- This is the front floor of a small quadcopter. It clamps four 3 mm arms from below and carries the nose.
- Datum: centre of the four motors; x across, y aft.
- M3 clamp screws come from below at (±14, ±22.8) and (±6, ±19.5). The inner four are M3 × 8 button heads, 5.7 mm across, and must reach 6.5 mm above this plate's top face to fill their nuts.
- Nose pillars, 3.5 mm thick, stand at (±16, −47) on M2 screws from below.
- Two camera mounts have tabs of 2.0 × 4.4 mm, 2 mm long, at (±10.75, −37.9).
- Flight-controller screws at (±10, ±10), with 3.8 mm heads, must pass through from below.
- A stand's hook, up to 7.6 mm wide, slants aft through the plate from y −11.7 to −3.3 and needs a web behind it to lap over.
- Propeller circles of 31.75 mm radius lie at (±53.6, ±35.9); stay 3 mm clear in plan.
- Each motor lifts with 2.5 N.
- Indoors; 500 a year.

A flat plate does all of this, so I rout it from 2 mm phenolic laminate, underside up, since every screw enters from that side.

A full 2 mm under the inner clamp screws would leave them 0.5 mm short of filling their nuts. Spot faces 6.2 mm across and 0.5 mm deep correct that. The clamp and nose holes have 0.3 mm lead-ins.

The flight-controller screws pass through 4.2 mm holes. The tab slots are 2.2 × 4.6 mm, with corner reliefs so that the square tabs enter fully.

Windows lighten the middle and the nose. The front middle one admits the stand's hook and leaves a web 6.3 mm wide behind it on the centre line.

The plate is 39 mm across at the nose pillars, and its corner there stays 3.9 mm outside the propeller circle. It ends just behind the rear clamp screws, as nothing further aft needs it.

The part in FreeCAD (millimetres):

```python
"""Chin plate. Lies underside up, as it is routed."""

import math

import FreeCAD as App
import Part
from FreeCAD import Vector

PLATE = 2.0
EDGE_CHAMFER = 0.3              # round the plate's outline, on both faces
M2_CLEAR = 2.1
M3_CLEAR = 3.2
SEAT_D, SEAT_DEEP = 6.2, 0.5    # spot faces under the chin plate, so that the arm screws fill their nuts
LEAD_IN = 0.3
NOSE_POST = (16, -47)
MIDDLE_POST = (14, 22.8)
ARM_SCREW = (6, 19.5)
STACK = 20                      # flight controller, 20 x 20 M2 pattern
STACK_ACCESS = 4.2              # passes the head of an M2 flight-controller screw, which seats on the plate above the arms
CAMERA_GAP = 19.5               # grips a 20 mm HD camera, which hangs by its upper M2 side holes
TAB_Y, TAB_LONG, TAB_THICK = -37.9, 4.6, 2.2
TAB_PLAY = 0.2
TAB_RELIEF = 1.1                # corner reliefs of the tab slots


def both_sides(half):
    """The corners of an outline that is symmetric about x = 0, from those of its +x half."""
    return half + [(-x, y, r) for x, y, r in reversed(half) if x]


def pair(at):
    return [(side * at[0], at[1]) for side in (1, -1)]


def four(at):
    return pair(at) + pair((at[0], -at[1]))


STACK_HOLES = four((STACK / 2, STACK / 2))
TAB_SLOTS = pair(((CAMERA_GAP + TAB_THICK - TAB_PLAY) / 2, TAB_Y))
WAIST = [(18.9, -22.5, 6), (14.5, -15.7, 6), (14.6, -8.3, 4), (11.6, -4.5, 7), (11.6, 4.5, 7), (14.6, 8.3, 4), (14.5, 15.7, 6), (18.9, 22.5, 6)]
STACK_WINDOW = both_sides([(0, 2.3, 2), (4.6, 6.9, 3), (3.2, 13, 2.2)])
STACK_SIDE = [(2.4, 0, 1.8), (8.3, -5.8, 1.5), (9.1, 0, 20), (8.3, 5.8, 1.5)]
CHIN_EDGE = both_sides([(5.8, -55.3, 5), (11, -51.3, 12), (18.4, -50.1, 2.5), (19.4, -46.3, 3), (14.3, -38, 18), *WAIST,
                        (16.3, 28.9, 2), (0, 26, 40)])
CHIN_WINDOW = both_sides([(5.3, -48, 2.8), (5.9, -39.3, 4), (0, -33.3, 2)])
CHIN_SIDE = [(1.6, -30.3, 1.3), (7.7, -36, 1.3), (7.7, -26.6, 1.3)]


def joined(arcs):
    """A face inside arcs, each given by three points, with straight lines from one to the next."""
    edges = []
    for arc, following in zip(arcs, arcs[1:] + arcs[:1]):
        edges.append(Part.Arc(*arc).toShape())
        edges.append(Part.LineSegment(arc[2], following[0]).toShape())
    return Part.Face(Part.Wire(edges))


def rounded(corners):
    """A face inside straight lines, with a radius at each corner."""
    points = [Vector(x, y, 0) for x, y, r in corners]
    arcs = []
    for i, corner in enumerate(points):
        r = corners[i][2]
        back = (points[i - 1] - corner).normalize()
        on = (points[(i + 1) % len(points)] - corner).normalize()
        half = back.getAngle(on) / 2
        inward = (back + on).normalize()
        reach = r / math.tan(half)
        arcs.append((corner + back * reach,
                     corner + inward * (r / math.sin(half) - r),
                     corner + on * reach))
    return joined(arcs)


def tab_slot():
    x, y, r = TAB_THICK / 2, TAB_LONG / 2, TAB_RELIEF / 2
    return joined([
        (Vector(x, y, 0), Vector(x + r, y - r, 0), Vector(x, y - 2 * r, 0)),
        (Vector(x, -y + 2 * r, 0), Vector(x + r, -y + r, 0), Vector(x, -y, 0)),
        (Vector(-x, -y, 0), Vector(-x - r, -y + r, 0), Vector(-x, -y + 2 * r, 0)),
        (Vector(-x, y - 2 * r, 0), Vector(-x - r, y - r, 0), Vector(-x, y, 0)),
    ])


def stack_windows():
    """The four windows under the flight controller."""
    windows = [rounded(STACK_WINDOW), rounded(STACK_SIDE)]
    return windows + [w.rotated(Vector(0, 0, 0), Vector(0, 0, 1), 180) for w in windows]


def rims(piece):
    """The edges round the two faces of a flat piece."""
    return [e for e in piece.Edges if e.BoundBox.ZLength < PLATE / 2]


def led_in_hole(d, at, top=PLATE):
    """A hole with a chamfer at the mouth that its screw or nut comes in by"""
    x, y = at
    hole = Part.makeCylinder(d / 2, top - LEAD_IN, Vector(x, y, 0))
    mouth = Part.makeCone(d / 2, d / 2 + LEAD_IN, LEAD_IN, Vector(x, y, top - LEAD_IN))
    return hole.fuse(mouth)


chin = rounded(CHIN_EDGE).makeOffset2D(EDGE_CHAMFER).extrude(Vector(0, 0, PLATE))
chin = chin.makeChamfer(EDGE_CHAMFER, rims(chin))

openings = stack_windows() + [rounded(CHIN_WINDOW)]
for side in (1, -1):
    openings.append(rounded([(side * x, y, r) for x, y, r in CHIN_SIDE[::side]]))
for x, y in TAB_SLOTS:
    openings.append(tab_slot().translated(Vector(x, y, 0)))
chin = chin.cut([face.extrude(Vector(0, 0, PLATE)) for face in openings])

seats = [Part.makeCylinder(SEAT_D / 2, SEAT_DEEP, Vector(x, y, PLATE - SEAT_DEEP)) for x, y in four(ARM_SCREW)]
chin = chin.cut(seats)

holes = [led_in_hole(M3_CLEAR, at) for at in four(MIDDLE_POST)]
holes += [led_in_hole(M3_CLEAR, at, PLATE - SEAT_DEEP) for at in four(ARM_SCREW)]
holes += [led_in_hole(M2_CLEAR, at) for at in pair(NOSE_POST)]
holes += [Part.makeCylinder(STACK_ACCESS / 2, PLATE, Vector(x, y, 0)) for x, y in STACK_HOLES]
chin = chin.cut(holes)

result = chin.removeSplitter()
Part.show(result)
```
